Forty robots a year need this pinion, which rolls the wrist at up to 62 rpm of its own, with 1.5 N m at peak. Distances are from the gearmotor's mounting face. The motor's 5 mm shaft, with a flat 2 mm from its axis, reaches 12 mm, through a 4 mm plate. An aluminium wall from 24 to 28 mm has a 12.5 mm bore that can support the pinion; it is slid on last, over the fitted pinion. The driven gear has 44 teeth of module 0.5, from 33 to 41.5 mm, and its axis is 16.5 mm away. On that same axis another gear, 20 mm across, turns between 16 and 23 mm. A fixed tube round that axis, 26 mm inside and 38 mm outside, starts at 40.5 mm. Round the pinion there is 7 mm of radius. The gears run in grease.

The centres fix the teeth: 2 x 16.5 / 0.5 less 44 leaves 22. Their tips measure 12 mm, so the wall slides over them. The peak torque gives 1.5 / 0.0055 = 273 N, or about 240 MPa at the root of 7 mm wide teeth, which end 0.5 mm short of the tube. I use 16MnCr5, turned and hobbed, with the teeth case-hardened.

The teeth stand far from the motor's shaft, so a ground journal of 12.45 mm runs in the wall's bore close behind them.

The hub has the same diameter, a 5 mm bore 8.5 mm deep, and an M3 set screw for the shaft's flat. Between hub and journal the pinion is necked to 9.5 mm and clears the neighbouring gear by 1.75 mm; at full diameter it would be under 0.3. A second neck, just below the teeth's 9.75 mm root, lets the hob run out.

CAD program (FreeCAD, mm):

```python
"""Roll pinion."""

import math

import FreeCAD as App
import Part
from FreeCAD import Vector

LEAD_IN = 0.4
PLAY = 0.05  # running fits: off the shaft
MOTOR_PLATE_T = 4
WRIST_MODULE = 0.5
ROLL_GEARS = (22, 44)
WALL_Z = (24, 28)
ROLL_TEETH_Z = (33, 40)
WRIST_MOTOR_SHAFT = (5, 2)


def polar(r, angle):
    return Vector(r * math.cos(math.radians(angle)), r * math.sin(math.radians(angle)), 0)


def joined(runs):
    """A face from points and three-point arcs, joined by straight lines."""
    edges = []
    for run, following in zip(runs, runs[1:] + runs[:1]):
        if len(run) == 3:
            edges.append(Part.Arc(*run).toShape())
        edges.append(Part.LineSegment(run[-1], following[0]).toShape())
    return Part.Face(Part.Wire(edges))


def gear_outline(module, teeth, backlash):
    """Involute teeth of 20 degrees, the first on +x."""
    pitch_r, pressure = module * teeth / 2, math.radians(20)
    base, root, tip = pitch_r * math.cos(pressure), pitch_r - 1.25 * module, pitch_r + module

    def half(r):
        roll = math.acos(min(base / r, 1))
        return math.degrees((math.pi * module / 2 - backlash) / (2 * pitch_r) + math.tan(pressure) - pressure - math.tan(roll) + roll)

    flank, runs = [max(base, root), (max(base, root) + tip) / 2, tip], []
    for middle in (360 * k / teeth for k in range(teeth)):
        runs += [[polar(root, middle - half(root))], [polar(r, middle - half(r)) for r in flank],
                 [polar(r, middle + half(r)) for r in flank[::-1]], [polar(root, middle + half(root))]]
    return joined(runs)


def turn(section):
    """A turned piece from its half section of (radius, z) points."""
    points = [Vector(r, 0, z) for r, z in section]
    face = Part.Face(Part.makePolygon(points + points[:1]))
    return face.revolve(Vector(0, 0, 0), Vector(0, 0, 1), 360)


ROLL_HUB_D = 12.5
ROLL_NECK_D = 9.5
PINION_SCREW_Z = 7.5
WRIST_BACKLASH = 0.05
ROLL_PINION_D = WRIST_MODULE * (ROLL_GEARS[0] + 2)
PINION_HUB_Z, PINION_BORE = (MOTOR_PLATE_T + 0.3, 11), (WRIST_MOTOR_SHAFT[0], 8.5)
ROLL_JOURNAL_Z = (WALL_Z[0], WALL_Z[1] - 0.5)

# hub, neck, journal and neck, with the proud corners chamfered
hub_r, neck_r = (ROLL_HUB_D - PLAY) / 2, ROLL_NECK_D / 2
section = [(0, PINION_HUB_Z[0])]
for start, end in (PINION_HUB_Z, ROLL_JOURNAL_Z):
    section += [
        (hub_r - LEAD_IN, start),
        (hub_r, start + LEAD_IN),
        (hub_r, end - LEAD_IN),
        (hub_r - LEAD_IN, end),
        (neck_r, end),
        (neck_r, ROLL_JOURNAL_Z[0] if end == PINION_HUB_Z[1] else ROLL_TEETH_Z[0]),
    ]
section.append((0, ROLL_TEETH_Z[0]))
shaft = turn(section)

# the teeth, chamfered at both ends by a blank that stands clear of their tips
tip_r, clear = ROLL_PINION_D / 2, 1
start, end = ROLL_TEETH_Z
blank = turn([
    (0, start),
    (tip_r - LEAD_IN, start),
    (tip_r + clear, start + LEAD_IN + clear),
    (tip_r + clear, end - LEAD_IN - clear),
    (tip_r - LEAD_IN, end),
    (0, end),
])
gear = gear_outline(WRIST_MODULE, ROLL_GEARS[0], WRIST_BACKLASH)
gear.translate(Vector(0, 0, start - clear))
teeth = gear.extrude(Vector(0, 0, end - start + 2 * clear)).common(blank)

pinion = shaft.fuse(teeth).removeSplitter()

# an H7 hole with its lead-in
bore_r, bore_depth = PINION_BORE[0] / 2, PINION_BORE[1]
bottom = Vector(0, 0, PINION_HUB_Z[0])
pinion = pinion.cut(Part.makeCylinder(bore_r, bore_depth, bottom))
pinion = pinion.cut(Part.makeCone(bore_r + LEAD_IN, bore_r, LEAD_IN, bottom))

# M3 thread from the hub into the bore
screw_depth = (ROLL_HUB_D - PINION_BORE[0]) / 2 + 0.6
pinion = pinion.cut(Part.makeCylinder(3 / 2, screw_depth, Vector(0, ROLL_HUB_D / 2, PINION_SCREW_Z), Vector(0, -1, 0)))

result = pinion.removeSplitter()
Part.show(result)
```
